Tempered water enters a row of plastic valves here. The part joins a brass stop valve to the last valve's socket and must carry the stop valve, a mixer and hoses that hang from it, about 1.1 kg, without loading the socket.

Measured along the joint's axis from the socket's mouth:
- Socket: 18.2 mm bore to 9.3 mm depth, 17 mm from 11 to 17 mm depth. A locking clip of 1.5 mm wire crosses at 8 mm; its legs fit round a 14 mm core. The seal is a 14 × 1.78 mm O-ring.
- Stop valve: female 1/2-14 NPT in a 27 mm hexagon, 14 mm of engagement.
- A 2 mm steel plate stands 13 mm behind the axis and ends 19 mm outside the mouth; the stop valve's hexagon must stay beyond that edge to turn. It can be drilled anywhere and is reached from behind.
- Water at 8.6 bar and 43 °C, with 195 N on the socket joint; it feeds six nozzles of 1.9 L/min.
- 150 a year.

The plate is the only solid thing nearby, so the weight should go there. I make the middle of the part a disc 40 mm across and 18 mm long, and mill a flat on it 13 mm from the axis. The flat lies on the plate. Two 4.2 mm tapping screws from behind, 22 mm apart, go into 3.3 mm holes, which pass the waterway with nearly 5 mm of wall.

One end is a spigot. Its O-ring groove, 14.4 mm at the root, squeezes the cord by 27% in the 17 mm bore. The clip's groove has a 14 mm root, and an 18 mm shoulder centres the spigot in the mouth.

The other end is a 1/2 NPT nipple 21 mm long, with a thread relief at its foot. Around the 9 mm waterway 4.7 mm of wall is left there. Six nozzles draw 11.4 L/min, or 3 m/s in that bore.

Acetal bar suits all this, and 150 a year is a lathe job.

The model, in OpenSCAD:

```openscad
// Inlet adapter. Its flat is screwed to the valve plate, which so carries the checkstop and the mixer.

$fn = 96;
eps = 0.01;

NPT_HALF = [21.3, 1.814];
PIPE_Z = -11;
BASE_H = 24;
ENTRY_BORE = 18.2;
CORE_HOLE = 3.3;
SPIGOT_D = 16.8;
SPIGOT_L = 16.5;
SHOULDER_D = ENTRY_BORE - 0.2;
WATERWAY = 9;
RING_ROOT = 14.4;  // the gland is 1.3 deep, as ISO 3601-2 asks for a 1.78 cord
CLIP_ROOT = 14;
RING_AT = 13.5;
RING_GROOVE = 2.4;
CLIP_AT = 8;
CLIP_GROOVE = 2;
INLET_D = 40;
INLET_L = 18;
INLET_SCREWS = 22;
SCREW_DEPTH = 13;
NIPPLE_L = 21;

INLET_FOOT = [-(BASE_H + PIPE_Z), 0, INLET_L / 2];
tip = INLET_L + NIPPLE_L;

// Width and diameter of the groove that ends an outside thread.
function relief(thread) = [max(2 * thread[1], 1.5), thread[0] - 1.6 * thread[1]];

// Revolves a half section of [r, z] points about z.
module turned(points) {
    rotate_extrude() polygon(points);
}

// The plug-in end of every fitting, below z = 0: a shoulder that centres it in the mouth, grooves for the clip and the O-ring.
module spigot() {
    r = SPIGOT_D / 2;
    turned([
        [0, eps],
        [SHOULDER_D / 2, eps],
        [SHOULDER_D / 2, CLIP_GROOVE / 2 - CLIP_AT],
        [CLIP_ROOT / 2, CLIP_GROOVE / 2 - CLIP_AT],
        [CLIP_ROOT / 2, -CLIP_GROOVE / 2 - CLIP_AT],
        [r, -CLIP_GROOVE / 2 - CLIP_AT],
        [r, RING_GROOVE / 2 - RING_AT],
        [RING_ROOT / 2, RING_GROOVE / 2 - RING_AT],
        [RING_ROOT / 2, -RING_GROOVE / 2 - RING_AT],
        [r, -RING_GROOVE / 2 - RING_AT],
        [r, 0.5 - SPIGOT_L],
        [r - 0.5, -SPIGOT_L],
        [0, -SPIGOT_L]
    ]);
}

module body() {
    groove = relief(NPT_HALF)[0];
    root = relief(NPT_HALF)[1];
    r = NPT_HALF[0] / 2;
    turned([
        [0, 0],
        [INLET_D / 2, 0],
        [INLET_D / 2, INLET_L],
        [root / 2, INLET_L],
        [root / 2, INLET_L + groove],
        [r, INLET_L + groove],
        [r, tip - 1],
        [r - 1, tip],
        [0, tip]
    ]);
}

module flat() {
    translate(INLET_FOOT - [INLET_D / 2, 0, 0])
        cube([INLET_D, 2 * INLET_D, 2 * INLET_L], center = true);
}

module waterway() {
    translate([0, 0, -SPIGOT_L - 1])
        cylinder(d = WATERWAY, h = SPIGOT_L + tip + 2);
}

module screws() {
    for (y = [-INLET_SCREWS / 2, INLET_SCREWS / 2])
        translate(INLET_FOOT + [-eps, y, 0])
            rotate([0, 90, 0])
                cylinder(d = CORE_HOLE, h = SCREW_DEPTH + eps);
}

difference() {
    union() {
        body();
        spigot();
    }
    flat();
    waterway();
    screws();
}
```
